This lower half of a food processor's lid locks to the jug by a short clockwise twist and carries the gears. Heights are from the table; radii and angles from the jug's axis, crank shaft at 0°.

- Jug: rim at 92 mm, bore radius 78.8. Four lugs at 45°, 135°, 225° and 315°, 14° wide, inner radius 76.4, height 86.7 to 89.1, with free room below them down to 83.5.
- Central spindle: 12.3 mm at shoulder 99, seal 12 x 18 x 3.
- Crank shaft: 17 mm, radius 47, shoulder at 92.
- Middle gear: radius 38.75 at 48.9°, bore 12.3, rests at 99.
- Dome: rim radius 78, lands at 93.6.
- Feed chute: lands at 86, 2 mm wall, 40 mm radially by 57 outside, round back centred at radius 38, 180°, narrower front pointing in the 274° direction.

The gearbox stays shut for life, and watertight. A jam drives the lid clockwise with 5.5 N m. Hand wash at 60 °C. Moulds have outside slides only. 100,000 a year.

I mould it in ABS, which is tough enough for spring fingers and welds well to a dome of the same plastic. Four slides form the bayonet tracks in the skirt.

Each track opens downward, then runs 25° to an end wall that takes the clockwise load. Its ledge passes 0.3 mm under the lug and overlaps it by 2 mm. The ledge ends in a finger whose nib must dip 1.6 mm to pass the lug. Over 17 mm of length that is at most 2% strain, so its life is to be tested. The finger's bevelled tip starts 0.5 mm under the lug and leads it in.

The spindle's seal sits flush with the food side, and its bearing rises behind it to 99 mm. A socket takes the crank shaft, and a hollow 12 mm pin the middle gear. Ridges 0.4 mm high melt into ultrasonic welds under the dome's rim and the chute. A collar 4 mm high guides the chute into place.

The part in FreeCAD (millimetres):

```python
"""Lid floor, with heights from the table. The finished part has the middle of a locked lug on the x axis, so the crank shaft stands at -45°."""

import FreeCAD as App
import Part
from FreeCAD import Vector
from math import acos, cos, degrees, radians, sin, sqrt, tan

WALL, RIB, DRAFT, PLAY, FLOAT = 2.2, 1.6, 0.6, 0.3, 0.4
VESTIGE_ROOM, POCKET_W = 0.8, 6  # a gate's vestige stands 0.5 high at most, and lies in a pocket of the next piece
RIM_Z = 92
LUGS = 4
LUG_AT = 45
LUG_ARC = 14
LUG_Z = 86.7
FLOOR_Z, FLOOR_T, SKIRT_R, SKIRT_T = 84, 2, 78.5, 2.7
FLANGE_R, FLANGE_Z, BEAD_Z = 82.5, 93.6, 95
TRACK_R, TWIST, FUNNEL, LEDGE_Z, RECESS_X, SLIT = 76, 25, 2, LUG_Z - PLAY, 70, 1.5
FINGER_ROOT, FINGER_NIB, FINGER_TIP, CLICK, CLICK_ANGLE, LEAD_IN = 6, -11.3, -15, 1.6, 45, 0.5
ARROW = [(82, 5), (78.9, 5), (80.4, -5)]
DOME_R = 78
CRANK_X = 47
FEED_X, FEED_TURN, FEED_R, FEED_Z = -38, 4, 22.7, 132.5
FEED_SIDE, FEED_CORNER_Y, FEED_FRONT = 10, -34, -39.5
FEED_WALL, FEED_DRAFT = 2, 3
WELD_GAP, WELD_RIDGE, COLLAR_H = 0.2, 0.4, 4  # dome and chute are welded to the floor by ultrasound
SPINDLE_SEAL = (12, 18, 3)
MODULE = 1.25
INPUT_T = 41
PINION_T = 17
WHEEL_T = 40
SPINDLE_T = 22
HIGH_Z = 99
INPUT_WEB_Z = 92
JOURNAL_D = 12
SHAFT_D = 17
FLOOR_TOP = FLOOR_Z + FLOOR_T
FIRST, SECOND = MODULE * (INPUT_T + PINION_T) / 2, MODULE * (WHEEL_T + SPINDLE_T) / 2  # centre distances
COMPOUND_ANGLE = degrees(acos((CRANK_X**2 + SECOND**2 - FIRST**2) / (2 * CRANK_X * SECOND)))
AXES = {"X": Vector(1, 0, 0), "Y": Vector(0, 1, 0), "Z": Vector(0, 0, 1)}


def polar(r, angle):
    return r * cos(radians(angle)), r * sin(radians(angle))


def lean(height, angle=DRAFT):
    return height * tan(radians(angle))


COMPOUND = polar(SECOND, COMPOUND_ANGLE)
SPINDLE_D = SPINDLE_SEAL[0] + 2 * lean(HIGH_Z - FLOOR_Z)  # the spindle's journal is drafted, and has its seal's size under the lips


def spin(part, angle):
    """Turns a part about the piece's axis."""
    return part.rotated(Vector(0, 0, 0), Vector(0, 0, 1), angle)


def outline(*corners, plane="XY"):
    """A closed line through corners (x, y), or (x, y, radius) where they are rounded."""
    u, v = [AXES[axis] for axis in plane]
    points = [u * c[0] + v * c[1] for c in corners]
    bends = []
    for i, (point, corner) in enumerate(zip(points, corners)):
        if len(corner) == 3:
            radius = corner[2]
            back = (points[i - 1] - point).normalize()
            ahead = (points[(i + 1) % len(points)] - point).normalize()
            half = back.getAngle(ahead) / 2
            middle = point + (back + ahead).normalize() * (radius / sin(half) - radius)
            bends.append([point + back * (radius / tan(half)), middle, point + ahead * (radius / tan(half))])
        else:
            bends.append([point])
    edges = []
    for bend, following in zip(bends, bends[1:] + bends[:1]):
        if len(bend) == 3:
            edges.append(Part.Arc(*bend).toShape())
        edges.append(Part.LineSegment(bend[-1], following[0]).toShape())
    return Part.Wire(edges)


def turn(*corners, arc=360):
    """Revolves corners (radius, height) about the piece's axis."""
    return Part.Face(outline(*corners, plane="XZ")).revolve(Vector(0, 0, 0), Vector(0, 0, 1), arc)


def peg(d, root, tip, at=(0, 0)):
    """A round boss or hole of diameter d at the height root, drafted toward the height tip."""
    height = abs(tip - root)
    return Part.makeCone(d / 2, d / 2 - lean(height), height,
                         Vector(*at, root), Vector(0, 0, 1 if tip > root else -1))


def prism(sketch, root, tip, draft=DRAFT):
    """The same for any outline."""
    base = sketch.translated(Vector(0, 0, root))
    if draft == 0:
        return Part.Face(base).extrude(Vector(0, 0, tip - root))
    end = sketch.makeOffset2D(-lean(abs(tip - root), draft)).translated(Vector(0, 0, tip))
    return Part.makeLoft([base, end], True, True)


def blend(part, z, radius):
    """Rounds the inside corners that run all round at the height z."""
    edges = [e for e in part.Edges
             if len(e.Vertexes) == 1 and isinstance(e.Curve, Part.Circle) and abs(e.Curve.Center.z - z) < 1e-4]
    return part.makeFillet(radius, edges)


def sector(r0, r1, z0, z1, start, arc):
    return spin(turn((r0, z0), (r1, z0), (r1, z1), (r0, z1), arc=arc), start)


def feed_outline(grow):
    """The feed chute's mouth: round at the back, narrower in front."""
    x, y = polar(FEED_R, -FEED_SIDE)
    corner_x = x - lean(y - FEED_CORNER_Y, FEED_SIDE)
    bulge = FEED_CORNER_Y - FEED_FRONT
    front_r = (corner_x**2 + bulge**2) / (2 * bulge)
    front = Vector(0, FEED_FRONT + front_r, 0)

    # the front corners' rounding touches the straight side and the front arc
    radius = 7
    side = Vector(*polar(1, -FEED_SIDE), 0)
    reach = FEED_R - radius - front.dot(side)
    centre = front + side * reach + Vector(side.y, -side.x, 0) * sqrt((front_r - radius)**2 - reach**2)
    ahead = (centre - front).normalize()

    a = side * (FEED_R + grow)
    b = centre + side * (radius + grow)
    c = centre + (side + ahead).normalize() * (radius + grow)
    d = centre + ahead * (radius + grow)
    a2, b2, c2, d2 = [Vector(-p.x, p.y, 0) for p in (a, b, c, d)]
    return Part.Wire([
        Part.Arc(a, Vector(0, FEED_R + grow, 0), a2).toShape(),
        Part.LineSegment(a2, b2).toShape(),
        Part.Arc(b2, c2, d2).toShape(),
        Part.Arc(d2, Vector(0, FEED_FRONT - grow, 0), d).toShape(),
        Part.Arc(d, c, b).toShape(),
        Part.LineSegment(b, a).toShape(),
    ])


def chute(grow, z):
    """The chute's outside at a height within the lid."""
    mouth = feed_outline(grow - lean(FEED_Z - z, FEED_DRAFT))
    return spin(mouth, FEED_TURN).translated(Vector(FEED_X, 0, 0))


def seal_seat(seal, z):
    """The seat of a rotary shaft seal, upward from the height z; it grips, so it has no draft."""
    return Part.makeCylinder(seal[1] / 2, seal[2], Vector(0, 0, z))


def slot(length, width):
    r, x = width / 2, (length - width) / 2
    return Part.Wire([
        Part.LineSegment(Vector(-x, -r, 0), Vector(x, -r, 0)).toShape(),
        Part.Arc(Vector(x, -r, 0), Vector(x + r, 0, 0), Vector(x, r, 0)).toShape(),
        Part.LineSegment(Vector(x, r, 0), Vector(-x, r, 0)).toShape(),
        Part.Arc(Vector(-x, r, 0), Vector(-x - r, 0, 0), Vector(-x, -r, 0)).toShape(),
    ])


def finger_side():
    """A spring finger: its bevelled tip starts under the lug and leads it over the nib, which clicks behind the lug's end."""
    nib, low = LUG_Z + CLICK, LEDGE_Z - PLAY
    return outline((FINGER_ROOT, FLOOR_Z), (FINGER_ROOT, LEDGE_Z), (FINGER_NIB + (nib - low) / lean(1, CLICK_ANGLE), low), (FINGER_NIB, nib, 0.5),
                   (FINGER_TIP + 2 * LEAD_IN, LUG_Z + LEAD_IN), (FINGER_TIP, LUG_Z - LEAD_IN), (FINGER_TIP, FLOOR_Z + 1.7), (FINGER_NIB, FLOOR_Z + 1.2, 10),
                   plane="YZ")


def track():
    """The room for a lug in the skirt: open downward from the finger's tip to a funnel, and closed by a ledge where the lug locks."""
    first, last = -LUG_ARC / 2 - TWIST, LUG_ARC / 2
    funnel = Part.Face(outline((0, FLOOR_Z), (-FUNNEL, FLOOR_Z), (0, FLOOR_Z + FUNNEL), plane="YZ")).extrude(Vector(FLANGE_R - TRACK_R, 0, 0))
    return (
        sector(TRACK_R, FLANGE_R, LEDGE_Z, RIM_Z, first, last - first)
        .fuse(sector(TRACK_R, FLANGE_R, FLOOR_Z, LEDGE_Z, first, -first))
        .fuse(spin(funnel.translated(Vector(TRACK_R, 0, 0)), first))
        .removeSplitter()
    )


def make_lid_floor():
    inner, (_, seal_d, seal_h) = SKIRT_R - SKIRT_T, SPINDLE_SEAL
    y0, y1 = FINGER_TIP - SLIT, FINGER_ROOT
    finger = (
        Part.Face(finger_side())
        .extrude(Vector(SKIRT_R, 0, 0))
        .translated(Vector(RECESS_X + SLIT, 0, 0))
        .common(Part.makeCylinder(SKIRT_R - 0.2, RIM_Z))
    )
    floor = turn((0, FLOOR_Z), (SKIRT_R - 0.15, FLOOR_Z), (SKIRT_R, RIM_Z), (FLANGE_R, RIM_Z), (FLANGE_R - 0.1, BEAD_Z, 1.6), (DOME_R + WELD_GAP + 0.1, BEAD_Z, 0.6),
                 (DOME_R + WELD_GAP, FLANGE_Z), (inner, FLANGE_Z), (inner - 0.2, FLOOR_TOP, 1), (0, FLOOR_TOP))

    # the skirt steps in behind each track and finger; elsewhere it rides on the lugs
    r, x, end = TRACK_R - FLOOR_T, RECESS_X - FLOOR_T, -LUG_ARC / 2 - TWIST
    step = prism(outline(*[polar(inner + 2, a) for a in (end - 4, end / 2, 0, LUG_ARC)], (r - 1, y1 + FLOOR_T, 1), (x, y1 + FLOOR_T, 2), (x, y0 - FLOOR_T, 2),
                         (*polar(r, end / 2.1), 1), (*polar(r, end / 1.35), 30), (*polar(r, end - 0.6), 2)), FLOOR_TOP, FLANGE_Z)
    room = track()
    recess = prism(outline((RECESS_X, y0), (FLANGE_R, y0 - 0.5), (FLANGE_R, y1), (RECESS_X, y1)), FLOOR_Z, RIM_Z - FLOAT, 1)
    for _ in range(LUGS):  # a full turn of the floor, lug by lug
        floor = spin(floor.fuse(step).cut(room).cut(recess).fuse(finger).removeSplitter(), 360 / LUGS)

    # an arrow over one entry shows the way to lock and to crank
    floor = floor.fuse(spin(prism(outline(*ARROW), FLANGE_Z, BEAD_Z + 0.5), 360 / LUGS - TWIST))

    floor = spin(floor, LUG_AT)  # the crank lies on the x axis from here until the last line turns the part back
    # A collar guides the chute's end onto the rim of the feed hole
    floor = (
        floor.fuse(prism(chute(WELD_GAP + RIB + 0.4, FLOOR_TOP), FLOOR_TOP, FLOOR_TOP + COLLAR_H))
        .cut(prism(chute(WELD_GAP + lean(COLLAR_H, 10), FLOOR_TOP), FLOOR_TOP + COLLAR_H, FLOOR_TOP, 10))
        .cut(prism(chute(-FEED_WALL, FLOOR_TOP), FLOOR_Z, FLOOR_TOP, 0))
        .removeSplitter()
    )
    # A pocket inside the bead, at the back, takes the dome's gate
    pocket = prism(slot(POCKET_W, 2 * VESTIGE_ROOM), FLANGE_Z, BEAD_Z + 0.5, -DRAFT)
    floor = floor.cut(pocket.translated(Vector(0, DOME_R, 0)))
    # Two ridges, drawn as moulded, melt into the welds under the chute's end and the dome's rim
    seam = chute(-FEED_WALL / 2, FLOOR_TOP).translated(Vector(0, 0, FLOOR_TOP))
    ridge = [(-WELD_RIDGE, 0), (WELD_RIDGE, 0), (0, WELD_RIDGE)]
    first = seam.Edges[0]
    start = first.valueAt(first.FirstParameter)
    across = first.tangentAt(first.FirstParameter).cross(Vector(0, 0, -1))
    corners = [start + across * dx + Vector(0, 0, dz) for dx, dz in ridge]
    floor = floor.fuse(seam.makePipeShell([Part.makePolygon(corners + corners[:1])], True, False))
    floor = floor.fuse(turn(*[(DOME_R - WALL / 2 + dx, FLANGE_Z + dz) for dx, dz in ridge]))
    # Spindle bearing, behind a seal that lies flush with the food side
    floor = (
        floor.fuse(peg(seal_d + 2 * FLOOR_T, FLOOR_TOP, FLOOR_Z + seal_h + FLOOR_T))
        .fuse(peg(SPINDLE_D + PLAY + 2 * WALL, FLOOR_TOP, HIGH_Z))
        .cut(peg(SPINDLE_D + PLAY, HIGH_Z, FLOOR_Z))
        .cut(seal_seat(SPINDLE_SEAL, FLOOR_Z))
    )
    # input shaft's socket
    floor = (
        floor.fuse(peg(SHAFT_D + PLAY + 2 * RIB, FLOOR_TOP, INPUT_WEB_Z, at=(CRANK_X, 0)))
        .cut(peg(SHAFT_D + PLAY, INPUT_WEB_Z, FLOOR_TOP, at=(CRANK_X, 0)))
    )
    # compound gear's pin
    floor = (
        floor.fuse(peg(JOURNAL_D, FLOOR_TOP, HIGH_Z, at=COMPOUND))
        .cut(peg(JOURNAL_D - 2 * RIB - 0.4, HIGH_Z, FLOOR_TOP, at=COMPOUND))
        .removeSplitter()
    )
    return spin(blend(floor, FLOOR_TOP, 0.6), -LUG_AT)


result = make_lid_floor()
Part.show(result)
```
